This piece joins a robot's upper-arm tube to the housing of its elbow joint, 500 a year, indoors with splash and dust, and carries a bending moment of up to 500 N m in hard stops. Measured from the seat in the housing, the housing offers a bore Ø136 and 19 mm deep, 16 countersunk radial holes for M5 at 9.5 mm, the first 11.25° from a slot for a Ø4 dowel at 14 mm, and an outside of Ø146 on which a 2 mm rubber band, 19.5 mm wide, will cover the screws. The tube, Ø120, ends at 34.5 mm with a turned end Ø116.96 by 3.1 mm; it has 12 M5 threads on a 107 mm circle, the first 15° from a Ø4 dowel on that circle, in line with the slot, and two cables run through the middle.

Everything here is round about one axis, so I turn it from 6061-T6 and drill it, then paint only the rim and the flare. All else is masked: a coat of 0.05 mm would make the spigot 0.1 mm thicker, which is more than its play in the bore, and would close the tube's recess and the threads too. The spigot is Ø135.94, which leaves 0.06 mm in the bore, and its wall of 9.5 mm takes the radial M5 threads right through. They sit 0.1 mm further from the seat than the housing's countersinks, so tightening draws the spigot home. A 2.1 mm chamfer at its end makes room for a sealing cord.

A 12 mm web carries the tube's screws. At 500 N m the most loaded one pulls 4 × 500 / (12 × 0.107) = 1.6 kN, which an M5 bears easily. The web is open to Ø95 for the cables and still lies under the whole of each 8.5 mm screw head. A recess Ø117 by 3 mm centres the tube. Outside, a 3 mm rim closes off the band, and a flare of 15 mm radius runs from Ø150 down to the tube.

The part in build123d (millimetres):

```python
"""Elbow collar."""

import math
from collections import namedtuple
from types import SimpleNamespace as Sizes
from build123d import *

UPPER_ARM = 648  # J2 to J3
GAP = 1  # between two links
SPIGOT_PLAY = 0.06  # off a coupling's spigot: so little that its screws close the skirt on it
DRAW = 0.1  # a spigot's threads lie this much further from the seat than the countersinks, so that the screws draw it home
O_CORNER = 2.1
LEAD_IN = 0.5
PILOT = 3  # length of a centring recess
RING_PLAY = 0.5
Pin = namedtuple("Pin", "name d length depth")  # dowels clock every bolted joint from the base to the tool flange; depth is that of the press
PIN = Pin("Clocking pin", 4, 10, 6.5)
DIAMONDS = Pin("Diamond pin", 4, 10, 6), Pin("Small diamond pin", 3, 6, 3.5), Pin("Long diamond pin", 4, 14, 9)  # where a close pilot centres the piece, the pin's head is relieved along the radius
DIAMOND, SMALL_DIAMOND, LONG_DIAMOND = DIAMONDS
BOARD_POST = 15
CAP_POST = 6
PLATE_T, BOARD_T = 3, 1.6
CARRIER_WALL, HUB_WEB, WINDING_GAP = 11, 10, 1
READER = (14, 26, 5)
READ_GAP = 0.5
CODE_T = 2
CODE_HUB = 5
Coupling = namedtuple("Coupling", "name r length band spigot screw count")
LARGE_PORT = Coupling("Large", 90, 20, 2, 82, (6, 16), 16)
MEDIUM_PORT = Coupling("Medium", 75, 19, 2, 68, (5, 14), 16)
Plug = namedtuple("Plug", "name bought w h socket grip poles pitch hole pad rows legs", defaults=(1, None))
POWER = Plug("Large power", "8 pitch, 2 poles, 50 A, 100 A peak, latching", 17, 9, 16, 8, 2, 8, 3.6, 6)
PHASES = Plug("Large motor", "7 pitch, 3 poles, 50 A, 100 A peak, blind-mating", 22, 8, 13, 9, 3, 7, 4, 6)


def joint_sizes(**given):
    """A joint's frame has z along its axis toward the cap, and x along its side port. This adds the stations of the stack."""
    j = Sizes(**given)
    j.r = j.port.r
    j.reach = j.port_seat + j.port.length + GAP  # to the nose of the next joint
    j.z_flange = -j.front - GAP - j.port.length
    j.z_output = -j.front - GAP - PILOT
    j.z_gear = j.z_output + j.gear.output_z
    j.z_seat = j.z_gear + j.carrier_flange
    j.z_stack = j.z_gear + j.gear.depth + 2 + j.motor.winding
    j.z_rotor_end = j.z_stack + j.motor.stack + 2
    j.z_input = j.z_rotor_end - HUB_WEB
    j.z_bearing = j.z_stack + j.motor.stack + j.motor.winding + WINDING_GAP
    j.z_brake = j.z_bearing + CARRIER_WALL
    j.z_plate = j.z_brake + j.pillar_h
    j.z_motor_code = j.z_plate - READER[2] - READ_GAP
    j.z_output_code = j.z_plate + PLATE_T + READER[2] + READ_GAP
    j.z_shaft_end = j.z_output_code + CODE_T + CODE_HUB
    j.z_board = j.z_plate + PLATE_T + BOARD_POST
    j.z_boss = j.z_board + BOARD_T + CAP_POST
    j.mouth = j.gear.od / 2 + 0.2
    j.code_r = j.rotor_bearing[0] / 2 + 10
    j.plate_r = j.carrier_d / 2 - 0.5
    j.board_r = j.column_r + 6
    j.lead_rim = max(j.board_r, j.carrier_d / 2) + 4  # where the thin leads rise past plate and board
    j.motor.emf = round(j.motor.rated / j.motor.amps * j.motor.rpm * math.pi / 30 * math.sqrt(2 / 3))  # peak volts between two leads at full speed
    j.rated = min(j.gear.average, int(j.motor.rated * j.gear.ratio * j.gear.efficiency))
    j.peak = min(j.gear.peak, int(j.motor.peak * j.gear.ratio * j.gear.efficiency))
    return j


LARGE = joint_sizes(
    name="Large", port=LARGE_PORT, front=96, port_seat=101, nose_r=87, wall=6, seam=63.5, blend=8, marks=((1,), (-1,)),
    cap=((-89.7, 34, 89.7, 99.3), (-88.4, 55, 88.6, 101.6), (-85.5, 72, 87, 103.6), (-79, 83, 85, 105.6), (-68, 93, 82, 108), (-54, 102, 75, 116)), crown=(5.5, 98, 6, 380, 8.5),
    gear=Sizes(size=40, ratio=120, nominal=382, average=586, peak=802, efficiency=0.65, od=168, flange=14, pcd=156, body=132, depth=40, output_z=31, output_d=112,
               output_pcd=100, output_count=16, m=6, screw=30, output_screw=20, shaft=52, bore=40, input_d=64, input_pcd=54, input_m=4, grams=(3450, 1250, 1640, 120, 90)),
    motor=Sizes(od=130, stack=33, winding=6.5, gap_d=98, bore=84, slots=24, poles=28, rated=7.8, peak=11, amps=42, milliohms=20, rpm=2420, lead=8, lead_r=57, plug=PHASES, grams=(945, 555, 535)),
    brake=Sizes(torque=10, od=102, length=20, pcd=90, screw=(4, 25), watts=20, grams=(820, 110)),
    rotor_bearing=(40, 52, 7), shaft_bearing=(30, 42, 7), shaft_bore=24, carrier_d=140, carrier_flange=6, gear_ring=14, flange_web=10,
    preload=45, pillars=(43, 22), pillar_h=33, code_bores=(38, 28), seal=(160, 170), column_r=62, power=POWER, cable_x=79.5, bridge_x=-38, heat_bar=Sizes(name="Heat bar", length=92))
MEDIUM = joint_sizes(
    name="Medium", port=MEDIUM_PORT, front=85, port_seat=86, nose_r=72, wall=5.5, seam=55, blend=8, marks=((-1,), ()),
    cap=((-74.7, 31, 74.7, 85.3), (-73.5, 50, 73.9, 87.5), (-69.5, 65, 72.8, 89.5), (-63, 75, 71, 91.5), (-53, 83, 68, 94), (-41, 91, 61, 102)), crown=(6.5, 86, 5.5, 280, 7.5),
    gear=Sizes(size=32, ratio=100, nominal=178, average=281, peak=433, efficiency=0.65, od=138, flange=11, pcd=127, body=108, depth=32.5, output_z=25, output_d=92,
               output_pcd=81, output_count=16, m=5, screw=25, output_screw=16, shaft=44, bore=34, input_d=55, input_pcd=46, input_m=4, grams=(1850, 650, 915, 70, 45)),
    motor=Sizes(od=105, stack=26, winding=6, gap_d=79, bore=67, slots=18, poles=20, rated=4.5, peak=7.5, amps=30, milliohms=33, rpm=3030, lead=7, lead_r=46.5, plug=PHASES, grams=(510, 320, 290)),
    brake=Sizes(torque=5.5, od=84, length=16, pcd=73, screw=(4, 20), watts=15, grams=(430, 70)),
    rotor_bearing=(35, 47, 7), shaft_bearing=(25, 37, 7), shaft_bore=20, carrier_d=115, carrier_flange=5, gear_ring=12, flange_web=9,
    preload=60, pillars=(34.5, 19.5), pillar_h=28, code_bores=(33, 24), seal=(130, 140), column_r=50, power=POWER, cable_x=65.5, bridge_x=-33, heat_bar=Sizes(name="Elbow heat bar", length=74))
Tube = namedtuple("Tube", "name r wall ribs screw_r length")
Collar = namedtuple("Collar", "name port tube flare web")
COLLAR_RIM = 3
COLLAR_LIP = 1.5
RIB_R = 5
COLLAR_WEB = 12
TUBE_M = 5
FLARES = 30, 15, 10, 14


def collar_length(port, flare):
    return port.length + RING_PLAY + COLLAR_RIM + flare


UPPER_TUBE = Tube("Upper", 60, 5, 12, 53.5, UPPER_ARM - LARGE.port_seat - MEDIUM.port_seat - collar_length(LARGE_PORT, FLARES[0]) - collar_length(MEDIUM_PORT, FLARES[1]) + 2 * PILOT)
ELBOW_COLLAR = Collar("Elbow", MEDIUM_PORT, UPPER_TUBE, FLARES[1], COLLAR_WEB)
PITCH = {3: 0.5, 4: 0.7, 5: 0.8, 6: 1, 8: 1, 12: 1}  # M8 and M12 are the fine threads of sockets and buttons
CLEAR = {3: 3.4, 4: 4.5, 5: 5.5, 6: 6.6}
SUNK_BELOW = 0.4
DOWN = (Align.CENTER, Align.CENTER, Align.MAX)
Bow = namedtuple("Bow", "r z radius")  # a profile's point that is reached by an arc
Holes = namedtuple("Holes", "places d depth tap tap_depth sink ream through", defaults=(0, 0, 0, False, False))


def frame(origin, x, z):
    return Location(Plane(origin, x_dir=x, z_dir=z))


def polar(r, angle, z=0):
    return Vector(r * math.cos(math.radians(angle)), r * math.sin(math.radians(angle)), z)


def evenly(count, start=0):
    return [start + 360 * k / count for k in range(count)]


def beside_pin(count):
    """An even ring that leaves the place at 0 degrees to a dowel."""
    return evenly(count, 180 / count)


def on_face(r, angles, z, way=1):
    """Places on a bolt circle; each looks out of the face, up or down."""
    return [frame(polar(r, a, z), polar(1, a), (0, 0, way)) for a in angles]


def on_rim(r, angles, z):
    return [frame(polar(r, a, z), (0, 0, 1), polar(1, a)) for a in angles]


def clearance(places, m, length, sink=0):
    return Holes(places, CLEAR[m], length, sink=sink, through=True)


def tapped(places, m, depth, through=False):
    """A blind thread has three pitches of drilled hole under it."""
    return Holes(places, m - PITCH[m], depth if through else depth + 3 * PITCH[m], m, depth, through=through)


def pin_seat(places, pin=PIN):
    return Holes(places, pin.d, pin.depth, ream=True)


def pin_hole(places, pin=PIN, wall=0):
    """Takes the end of a dowel that stands out of its seat; through, if its wall is given."""
    return Holes(places, pin.d, wall or pin.length - pin.depth + 1, ream=True, through=bool(wall))


def cut_holes(patterns):
    for h in patterns:
        with Locations(*[place * Pos(0, 0, 0.5) for place in h.places]):
            if h.tap:
                Cylinder(h.tap / 2, h.tap_depth + 0.5 + 0.8 * h.through, align=DOWN, mode=Mode.SUBTRACT)
            if not (h.tap and h.through):
                Cylinder(h.d / 2, h.depth + 0.5 + 0.8 * h.through, align=DOWN, mode=Mode.SUBTRACT)
            if h.sink:
                Cone(h.d / 2 - 0.2, h.sink / 2 + 0.5, (h.sink - h.d) / 2 + 0.7, align=DOWN, mode=Mode.SUBTRACT)


def corners(profile):
    """A profile's points (r, z), with a third number turned into a chamfer of that size."""
    points = []
    for k, p in enumerate(profile):
        if isinstance(p, Bow) or len(p) == 2:
            points.append(p)
            continue
        for other in (profile[k - 1], profile[(k + 1) % len(profile)]):
            share = p[2] / math.dist(p[:2], other[:2])
            points.append((p[0] + (other[0] - p[0]) * share, p[1] + (other[1] - p[1]) * share))
    return points


def section(profile):
    """The half section of a round piece, to be revolved about z."""
    points = corners(profile)
    with BuildSketch(Plane.XZ) as sketch:
        with BuildLine():
            for a, b in zip(points, points[1:] + points[:1]):
                if isinstance(b, Bow):
                    RadiusArc(a[:2], b[:2], b.radius)
                else:
                    Line(a[:2], b[:2])
        make_face()
    return sketch.sketch


def pin_z(c):
    return c.length - PIN.d - 1


def spigot_holes(c, z, wall=None):
    """Threads and pin hole round a spigot whose end lies at z; through, if its wall is given."""
    m, length = c.screw
    depth = wall or math.ceil(length + SUNK_BELOW - (c.r - c.band - c.spigot) + 1.5 * PITCH[m])
    return [tapped(on_rim(c.spigot, beside_pin(c.count), z + c.length / 2 + DRAW), m, depth, bool(wall)), pin_seat(on_rim(c.spigot, [0], z + pin_z(c)))]


def collar_floor(k):
    return collar_length(k.port, k.flare) - PILOT - k.web


def collar_mouth(k):
    return max(k.port.spigot - 12, k.tube.screw_r + 5)


def collar_profile(k):
    c, t = k.port, k.tube
    rim, end, r = c.length + RING_PLAY, collar_length(c, k.flare), c.spigot - SPIGOT_PLAY / 2
    flat = [(t.r + k.flare, rim + COLLAR_RIM)] if t.r + k.flare < c.r else []
    return [(collar_mouth(k), 0, LEAD_IN), (r, 0, O_CORNER), (r, rim), (c.r, rim), (c.r, rim + COLLAR_RIM), *flat, Bow(t.r, end, k.flare), (t.r - COLLAR_LIP, end, 0.3), (t.r - COLLAR_LIP, end - PILOT),
            (t.screw_r - RIB_R - 1, end - PILOT, 1), (t.screw_r - RIB_R - 1, collar_floor(k), 1), (collar_mouth(k), collar_floor(k))]


def collar_holes(k):
    return [clearance(on_face(k.tube.screw_r, beside_pin(k.tube.ribs), collar_floor(k), -1), TUBE_M, k.web), pin_hole(on_face(k.tube.screw_r, [0], collar_floor(k) + k.web), DIAMOND)]


k = ELBOW_COLLAR

with BuildPart() as collar:
    revolve(section(collar_profile(k)), Axis.Z)
    cut_holes(collar_holes(k) + spigot_holes(k.port, 0, k.port.spigot - collar_mouth(k)))

result = collar.part
```
